With this knob a gloved user selects "off" or one of five functions on a 600 V meter. Depths are measured back from the case's front face.
- Case: a round recess 28.8 mm across and 1 mm deep, with a 9.45 mm hole through to depth 2.6 mm.
- Behind it a rotor must turn along. Its socket is 6.5 mm square with one corner cut square to the diagonal, 3.45 mm from the axis, from depth 2.7 to 6.4 mm.
- A 2.2 x 6.5 mm thread-forming screw comes through the rotor from behind, its head seated at depth 7.6 mm. No one may touch it from the front.
- Positions are 20° apart. At "off" the user sees the pointer 50° left of upright, and the socket's cut corner 45° left.
- Turning takes about 40 N mm; the end stops must bear 0.8 N m.
- It may stand out 8 mm at most.
- 100,000 a year.

Grip, shaft and drive can be one piece if it is moulded, and at this volume the mould pays. ABS V0 is tough enough and suits a part on the outside of a mains instrument.

- A 28 mm disc sits in the recess. A bar 26 mm long and 5.4 mm wide crosses it and stands 4 mm out from the case, for finger and thumb to turn.
- The bar is hollow from behind on both sides of the shaft, with walls of about 1.5 mm, so its face does not sink there. Its middle is solid round the screw's hole, up to 3.7 mm thick, and may sink a little. A groove on top is the pointer.
- The 9.2 mm shaft turns in the case's hole. Beyond it comes a 6.4 mm square with one corner cut, so the pointer cannot be fitted wrongly. At 0.8 N m the square sees roughly 800 / (0.208 × 6.4³) = 15 MPa in shear.
- The screw's pilot hole is 1.8 mm and blind. It leaves 2 mm of plastic in front, between the screw and the finger.

The model, in build123d:

```python
"""Knob. Its axis is x = y = 0. Seen by the user, x points left and y up; z runs toward the meter's back, and the case's front face is at z = -15."""

import math
from build123d import *

POSITIONS = 6
INDEX = 20
KNOB_D = 28
KNOB_Z = -14.2
KNOB_TOP = -19
TRAVEL = (POSITIONS - 1) * INDEX
OFF_ANGLE = 90 - TRAVEL / 2
SHAFT_D = 9.2
DRIVE_W = 6.4
DRIVE_KEY = 3.4
HUB_ZS = (-12.3, -8.6, -7.4)
PILOT_22 = 1.8


def block(outline, z0, z1, taper=1, edge=0):
    """The outline at z0, narrowing by its draft toward z1, where its edge may be rounded."""
    start = Plane((0, 0, z0), z_dir=(0, 0, z1 - z0))
    with BuildPart() as solid:
        for face in outline.faces():
            prism = extrude(Pos(Z=z0) * face, abs(z1 - z0), dir=start.z_dir, mode=Mode.PRIVATE).solid()
            add(prism.draft([f for f in prism.faces() if abs(f.normal_at().Z) < 0.5], start, taper) if taper else prism)
        if edge:
            fillet(solid.edges().filter_by_position(Axis.Z, z1 - 0.01, z1 + 0.01), edge)
    return solid.part


def discs(d, *places):
    with BuildSketch() as sketch, Locations(*places):
        Circle(d / 2)
    return sketch.sketch


def slabs(w, h, *places, r=0):
    with BuildSketch() as sketch, Locations(*places):
        RectangleRounded(w, h, r) if r else Rectangle(w, h)
    return sketch.sketch


def area(x0, x1, y0, y1):
    return slabs(x1 - x0, y1 - y0, ((x0 + x1) / 2, (y0 + y1) / 2))


def polar(r, angle, y=0):
    return r * math.cos(math.radians(angle)), y + r * math.sin(math.radians(angle))


def grown(outline, by):
    """The outline moved out by so much, in lines and true arcs."""
    if not by:
        return outline
    wire = outline.face().outer_wire().offset_2d(by, kind=Kind.INTERSECTION)
    edges = [e if e.geom_type in (GeomType.LINE, GeomType.CIRCLE) else Edge.make_three_point_arc(e @ 0, e @ 0.5, e @ 1) for e in wire.edges()]
    with BuildSketch() as sketch:
        make_face(edges)
    return sketch.sketch


def drive(play=0):
    """A square with one corner cut, so that it fits one way."""
    return slabs(DRIVE_W + 2 * play, DRIVE_W + 2 * play, (0, 0)) - Rot(Z=45) * area(DRIVE_KEY + play, DRIVE_W, -DRIVE_W, DRIVE_W)


def knob_bar():
    return slabs(KNOB_D - 2, 5.4, Location((0, 0), OFF_ANGLE), r=2.4)


top, bar = KNOB_Z - 1.6, knob_bar()
with BuildPart() as knob:
    add(block(discs(KNOB_D, (0, 0)), KNOB_Z, top, edge=0.6))
    add(block(bar, top + 0.5, KNOB_TOP, 3, 1))
    add(block(grown(bar, -1.6) - discs(SHAFT_D, (0, 0)), KNOB_Z, KNOB_TOP + 1.5, 2), mode=Mode.SUBTRACT)
    add(block(slabs(5, 0.9, Location(polar(9, OFF_ANGLE), OFF_ANGLE)), KNOB_TOP, KNOB_TOP + 0.3, 0), mode=Mode.SUBTRACT)  # the pointer
    add(block(discs(SHAFT_D, (0, 0)), KNOB_Z, HUB_ZS[0] - 0.05, 0))
    add(block(drive(), HUB_ZS[0] - 0.05, HUB_ZS[1], 0.5))
    add(block(discs(PILOT_22, (0, 0)), HUB_ZS[1], KNOB_TOP + 2, 0.5), mode=Mode.SUBTRACT)

result = knob.part
```
